Short coupling between a moving arm and a swinging finger holder, for a light gripper.

- Upper end: the arm is 5 wide and 8 high and ends 4.5 beyond the axle. It carries plain bearings, 6.5 over their flanges, for a 3 mm dowel pin 14 long. End play 0.5. The coupling must hold the pin and keep it from working out.
- Lower end: 14.5 from the upper axle and parallel to it, a fixed sleeve of 5 mm between two plates 20 apart. Two flanged plain bearings run on it: 6 outside, 5 long, flange 8 × 0.5. The coupling may float sideways.
- It leans by 12 to 15° from the arm's square. The holder turns through 36°.
- 62 N, push or pull.
- It is fitted over the arm from below, by hand.
- 2,000 are needed each year, for dry rooms.

I make the link in one piece with a fork at the top, so that it loads the pin evenly from both sides. It is milled from aluminium 6061-T6 as a bar with round ends, 8 mm wide and 15 mm deep.

The fork's slot is 6.5 + 0.5 = 7 mm wide, which leaves two cheeks of 4 mm. Its round bottom lies 7.5 mm from the pin and clears the arm's lower corner as the link leans. The mouth flares by 0.6 mm a side to guide it over the bearings.

One cheek is reamed to 2.98 mm and grips the pin; the other, at 3.02 mm, lets it slip through. The pin then needs only one press fit at assembly.

The lower eye has a 6 mm bore, with 1 mm of wall on each side. That is enough: 62 N over 2 × 1 × 15 mm² is 2 MPa. Both eyes are bored before the slot is cut, so the cheeks' holes stay in line.

The part in build123d (millimetres):

```python
"""Link. The origin is pivot B, the lower axle, at mid-depth; the fork with pivot A, the upper axle, is at +y. The pin slips through the cheek at +z and is pressed into the other."""

from build123d import *

LINK_L = 14.5
BAR_W, BAR_DEPTH = 8, 15  # section of the link
ARM_W = 5
FORK_DEPTH = 7.5  # from A to the slot's round bottom
FORK_FLARE, FORK_FLARE_L = 0.6, 1.5  # leads the fork over the arm's bearings
EDGE, LEAD_IN = 0.2, 0.3  # broken edges; chamfers of seats
AXLE_D = 3
SEAT_D = 4.5
EYE_D = 6
PIN_BUSH = (AXLE_D, SEAT_D, 3, 7.5, 0.75)  # the arm's bearings: bore, outside, length, flange diameter, flange thickness
PIN_HOLE_D = AXLE_D - 0.02
PIN_SLIP_D = AXLE_D + 0.02
FORK_PLAY = 0.5
FORK_W = ARM_W + 2 * PIN_BUSH[-1] + FORK_PLAY


def rims(part, diameter, axis=Axis.Z):
    """The circular edges of that diameter that lie square to the axis."""
    circles = part.edges().filter_by(GeomType.CIRCLE)
    return circles.filter_by(lambda e: abs(2 * e.radius - diameter) < 1e-3 and abs(e.normal().dot(axis.direction)) > 0.99)


def link_outline():
    with BuildSketch() as outline:
        SlotCenterPoint((0, LINK_L / 2), (0, LINK_L), BAR_W)
    return outline.sketch


tip = LINK_L + BAR_W / 2
flare = [(tip - FORK_FLARE_L, FORK_W / 2), (tip + FORK_FLARE_L, FORK_W / 2 + 2 * FORK_FLARE)]
with BuildPart() as link:
    extrude(link_outline(), BAR_DEPTH / 2, both=True)
    chamfer(link.faces().filter_by(Axis.Z).edges(), EDGE)
    Hole(EYE_D / 2)
    with Locations((0, LINK_L, BAR_DEPTH / 2)):
        Hole(PIN_HOLE_D / 2)
        Hole(PIN_SLIP_D / 2, BAR_DEPTH / 2)
    with BuildSketch(Plane.YZ):
        with Locations((LINK_L, 0)):
            SlotOverall(2 * FORK_DEPTH, FORK_W)
        Polygon(*[(y, -z) for y, z in flare], *reversed(flare), align=None)
    extrude(amount=BAR_W, both=True, mode=Mode.SUBTRACT)
    mouths = rims(link, EYE_D) + rims(link, PIN_HOLE_D) + rims(link, PIN_SLIP_D)
    chamfer([rim for rim in mouths if abs(rim.center().Z) > FORK_W / 2 + LEAD_IN], LEAD_IN)

result = link.part
```
